- Catches slag and small offcuts under a laser cutting table, and is lifted out by two people for emptying.
- It stands on the table's flat steel floor, beside a central suction duct.
- Across the table, the way out upward is 470 mm wide, between the duct's side and the folded rim of the table wall, once the slats and the combs that carry them have been taken out from above the tray.
- Along the table, it is 1,062 mm long, between two cross members 297 mm above the floor.
- The duct's air slots begin 145 mm above the floor and must stay open.
- Filled weight: 50 kg at most.
- Drops of molten steel land in it; gloves are worn.
- 240 a year.

Hot slag rules out plastic and thin sheet, so the tray is S235, 3 mm thick. One laser-cut blank in the shape of a cross is folded up on four sides, with no welding.

At 960 x 450 mm it leaves 20 mm across and 102 mm along for lifting it out. The long sides are 60 mm high, far below the duct's slots. The end walls rise to 130 mm, which makes room for a 130 x 40 mm hand slot in each. The slots' lower edges lie at 72 mm, above the long sides, so slag can't run out through them first.

The hands in those slots must pass between the cross members too, and gloved fingers need about 50 mm. A tray 1,000 mm long would leave only 31 mm for each hand, and could crush them there. At 960 mm there are 51 mm at each end, if the tray is lifted out midway between the cross members. Slag that falls into these gaps lies on the table's floor, and is swept up while the tray is out. Slots of 110 x 35 mm would be tight for gloves as well, so they are 130 x 40 mm, with their edges deburred.

Empty, the tray weighs about 15 kg, which leaves some 35 kg for slag. The 24 litres below the long sides could hold more than that, so it must be emptied before it is full. Densely packed slag and offcuts can weigh some 5 kg a litre, which would bring a full tray to about 135 kg. Filled 15 mm deep, it holds 6.4 litres, or 32 kg, and stays within the limit at about 47 kg. A line 15 mm above its floor shows that level inside both long sides, engraved by the laser that cuts the blank. Slag that has heaped up must be raked level before the line is read. The corners are left open by about 10 mm for folding, and some dust and small drops of slag will escape there.

The model, in CadQuery:

```python
"""Slag tray."""

import cadquery as cq

SHEET = 3.04
SHEET_R = 4
TRAY_L = 960
TRAY_W = 450
TRAY_H = 60
TRAY_END_H, HAND_SLOT, HAND_SLOT_Z = 130, (130, 40), 92
TRAY_CORNER = 2 * SHEET + SHEET_R
BREAK = 0.3  # off the hand slots' edges
FILL_LINE, FILL_Z = (900, 1, 0.2), SHEET + 15  # engraved line: length, width and depth; it lies 15 above the tray's floor


def bent(plane, across, along, high):
    """A sheet bent up at both sides, its ends clear of the tray's corners."""
    outer = across / 2
    inner = outer - SHEET
    bend = SHEET + SHEET_R
    flat = outer - bend
    return (
        cq.Workplane(plane)
        .moveTo(-outer, high)
        .lineTo(-outer, bend)
        .tangentArcPoint((-flat, 0), relative=False)
        .lineTo(flat, 0)
        .tangentArcPoint((outer, bend), relative=False)
        .lineTo(outer, high)
        .lineTo(inner, high)
        .lineTo(inner, bend)
        .tangentArcPoint((flat, SHEET), relative=False)
        .lineTo(-flat, SHEET)
        .tangentArcPoint((-inner, bend), relative=False)
        .lineTo(-inner, high)
        .close()
        .extrude(along / 2 - TRAY_CORNER, both=True)
    )


tray = bent("XZ", TRAY_L, TRAY_W, TRAY_END_H).union(bent("YZ", TRAY_W, TRAY_L, TRAY_H))

hand_slots = (
    cq.Workplane("YZ")
    .center(0, HAND_SLOT_Z)
    .slot2D(*HAND_SLOT)
    .extrude(TRAY_L, both=True)
)
slot_zone = cq.selectors.BoxSelector(
    (-TRAY_L, -HAND_SLOT[0], TRAY_H), (TRAY_L, HAND_SLOT[0], TRAY_END_H), boundingbox=True
)
tray = tray.cut(hand_slots).edges("not |X").edges(slot_zone).chamfer(BREAK)

length, width, deep = FILL_LINE
# one cut marks both long sides
tray = tray.cut(
    cq.Workplane("XY").box(length, TRAY_W - 2 * SHEET + 2 * deep, width).translate((0, 0, FILL_Z))
)

result = tray
```
